- Backs the head pad of a walking exoskeleton and ties the tops of its two uprights together.
- Datum: the middle line, at the height of the lower upright screws.
- Uprights: 25.4 mm square, behind the plate. M4 x 30 screws come through them from the rear at (±80, 0) and (±80, 65).
- Rear cover: M4 x 8 screws from behind at (±40, -5) and (0, 140), through 2.5 mm of plastic.
- Head pad: foam with a flat back, glued on the front, from -128 to 128 across and -26 to 178 in height, with 24 mm corners. The plate must not show beside it.
- Load: the head leaning back, 100 N at the middle.
- Indoors; 50 a year.

All seven screws arrive from behind and the front is covered by foam, so there is no room for nuts. The plate has to hold the threads itself. The upright screws reach 30 - 25.4 = 4.6 mm into it, more than one diameter of M4, and 6.35 mm sheet takes that without a screw end under the pad.

It is flat, so it is cut by laser from 6061-T6, and the small holes are drilled on a jig and tapped. At 248 by 198 mm with 20 mm corners it stays at least 1 mm inside the pad's edge. With 14 mm corners, like the window's, 0.8 mm would show at the two lower ones, and the brief forbids that.

A window of 110 by 100 mm takes out about 0.19 kg. The strips above and below it are 98 mm wide together. With 100 N in the middle of the 160 mm between the uprights they see about 6 MPa, so the threads set the thickness and not the bending. Black anodising finishes it.

The model, in build123d:

```python
"""Head plate: y runs up, and the brief's datum lies at y = 725; z runs to the rear from the face that takes the pad."""

import math
from types import SimpleNamespace as Sizes
from build123d import *

CUT = Mode.SUBTRACT
POST_X = 80
PLATE_T = 6.35
POST_BOLTS = Sizes(pelvis=(240, 280), back=(343, 660), vest=(440, 620), head=(725, 790), hoop=(825, 851))
HEAD_HALF = 128
HEAD_Z = (699, 903)
HEAD_BOLTS = ((-40, 720), (40, 720), (0, 865))


def polar(r, angle, x=0, y=0):
    return x + r * math.cos(math.radians(angle)), y + r * math.sin(math.radians(angle))


def both(spots):
    """Spots and their mirror images across x = 0, in one anticlockwise round."""
    return [*spots, *((-x, *rest) for x, *rest in reversed(spots))]


def wrap(circles, inset=0):
    """The face inside a band laid anticlockwise round circles (x, y, radius); a negative radius is a hollow bend."""
    rounds = [(x, y, r - inset) for x, y, r in circles]
    normals = [math.degrees(math.atan2(b[1] - a[1], b[0] - a[0]) - math.acos((a[2] - b[2]) / math.dist(a[:2], b[:2])))
               for a, b in zip(rounds, rounds[1:] + rounds[:1])]
    edges = []
    for k, (x, y, r) in enumerate(rounds):
        before, after, (u, v, q) = normals[k - 1], normals[k], rounds[(k + 1) % len(rounds)]
        swing = (after - before) % 360 if r > 0 else -((before - after) % 360)
        if r:
            edges.append(Edge.make_three_point_arc(*(polar(r, before + swing * f, x, y) for f in (0, 0.5, 1))))
        edges.append(Edge.make_line(polar(r, after, x, y), polar(q, after, u, v)))
    return Face(Wire(edges))


def oblong(x0, x1, y0, y1, r=0):
    return wrap([(x1 - r, y1 - r, r), (x0 + r, y1 - r, r), (x0 + r, y0 + r, r), (x1 - r, y0 + r, r)])


def disc(r, x=0, y=0):
    return Pos(x, y) * Face(Wire.make_circle(r))


def pad(sketches, z0, z1, on=Location(), mode=Mode.ADD):
    """Extrudes sketches from one height to another."""
    faces = [on * Pos(0, 0, z0) * f for f in (sketches if isinstance(sketches, list) else [sketches])]
    return extrude(faces, z1 - z0, dir=Plane(on).z_dir, mode=mode)


def pocket(sketches, z0, z1, on=Location()):
    pad(sketches, z0, z1, on, CUT)


def holes(spots, d, z0, z1, on=Location()):
    pocket([disc(d / 2, *spot) for spot in spots], z0, z1, on)


with BuildPart() as plate:
    pad(oblong(4 - HEAD_HALF, HEAD_HALF - 4, HEAD_Z[0] + 1, HEAD_Z[1] - 5, 20), 0, PLATE_T)  # with 14 mm, the lower corners would show beside the pad
    pocket(oblong(-55, 55, 745, 845, 14), 0, PLATE_T)
    holes([*both([(POST_X, z) for z in POST_BOLTS.head]), *HEAD_BOLTS], 4, 0, PLATE_T)

result = plate.part
```
